The top closure of each fork leg holds pressure and an air valve. One design must serve the air-spring leg and the damper leg, 2,000 a year in all.

Datum: the crown's flat top, looking down.
- A 2 mm ledge with a 29.3 mm hole, then the leg tube with an M29 × 1 female thread, 10 mm long. Pressing the tube into the crown closes this thread by 0.05 to 0.10 mm on diameter. The 27 mm sealing bore starts 15.5 mm down. O-ring: 23 × 2.
- Air valve: M8 × 1 foot, 7 mm long, on a 12 × 1 mm sealing ring; 11 mm hexagon; 12 mm tall above the ring. A 25 mm dust lid covers it.
- In the damper leg, a valve body with a 6.5 mm long M16 × 1 male thread bears against the cap 26 mm down. A spool inside stands 6 mm above that face and must stop after rising 2 mm.

Pressure reaches 76 bar. Mud and washing.

76 bar on a 27 mm bore pushes up with 7.6 × 573 = 4,350 N. The 6.5 mm of engaged M29 thread carries this easily, so the cap is turned from 6061-T6 bar and anodised.

The thread is cut to 28.87 mm, 0.13 mm under size, because the tube's thread may close by up to 0.10 mm. A 31.5 mm flange bears on the crown, and a 24 mm hexagon above it takes a socket.

The nose is 26.8 mm across. Its O-ring groove is centred 17 mm down, just inside the sealing bore, so the threads stay out of the pressure.

The valve sits in a well 18 mm wide and 12 mm deep. Its top ends 3 mm below the hexagon's top, protected under the lid. Underneath, an M16 recess 8 mm deep takes the damper's valve body, and its ceiling stops the spool after 2 mm. The spring leg doesn't use that thread, but one part then fits both legs.

CAD program (CadQuery, mm):

```python
"""Air cap."""

import math

import cadquery as cq

NOSE_PLAY = 0.2  # the crown's grip closes the stanchion's bore a little
CAP_THREAD_PLAY = 0.13  # the air caps' thread is cut under size (class 6c), as the crown's grip closes the stanchion's thread too
STANCHION_D = 32
BORE = 27
END_THREAD = 29
FLANGE_D, FLANGE_H, HEX_AF, HEX_H = 31.5, 1, 24, 3
RELIEF_D, RELIEF_W, SCREWED_L = 27.5, 2, 8.5
NOSE_GROOVE_D = 23.8
NOSE_GROOVE_W = 2.5
NOSE_GROOVE_AT = 17
CAP_L, WELL_D, WELL_DEPTH = 26, 18, 12
RECESS_THREAD, RECESS_PITCH, RECESS_TAPPED_L, RECESS_DEPTH = 16, 1, 6.5, 8  # under the cap; on the damper it carries the base valve
VALVE_FOOT = 8
CAP_THREAD = END_THREAD - CAP_THREAD_PLAY
HEAD_H = FLANGE_H + HEX_H


def screwed_end(length, thread_d=END_THREAD):
    """Hexagon, flange, M29 x 1 thread and nose; the flange bears at z = 0 and the nose points down."""
    nose = cq.Workplane("XY").circle((BORE - NOSE_PLAY) / 2).extrude(-length).faces("<Z").edges().chamfer(0.6)
    thread = (
        cq.Workplane("XY", origin=(0, 0, -RELIEF_W))
        .circle(thread_d / 2)
        .extrude(RELIEF_W - SCREWED_L)
        .faces("<Z").edges().chamfer(0.6)
    )
    relief = cq.Workplane("XY").circle(RELIEF_D / 2).extrude(-RELIEF_W)
    flange = cq.Workplane("XY").circle(FLANGE_D / 2).extrude(FLANGE_H).faces(">Z").edges().chamfer(0.6)
    hexagon = (
        cq.Workplane("XY", origin=(0, 0, FLANGE_H))
        .polygon(6, HEX_AF / math.cos(math.radians(30)))
        .extrude(HEX_H)
    )
    return nose.union(thread).union(relief).union(flange).union(hexagon)


nose_groove = (
    cq.Workplane("XY", origin=(0, 0, -NOSE_GROOVE_AT - NOSE_GROOVE_W / 2))
    .circle(STANCHION_D)
    .circle(NOSE_GROOVE_D / 2)
    .extrude(NOSE_GROOVE_W)
)

cap = (
    screwed_end(CAP_L, CAP_THREAD)
    .cut(nose_groove)
    .faces(">Z").workplane(origin=(0, 0, 0)).hole(WELL_D, HEAD_H + WELL_DEPTH)
    .faces("<Z").workplane(origin=(0, 0, 0)).hole(VALVE_FOOT)
    .faces("<Z").workplane(origin=(0, 0, 0)).hole(RECESS_THREAD, RECESS_TAPPED_L)
    .faces("<Z").workplane(origin=(0, 0, 0)).hole(RECESS_THREAD - RECESS_PITCH, RECESS_DEPTH)
)

result = cap
```
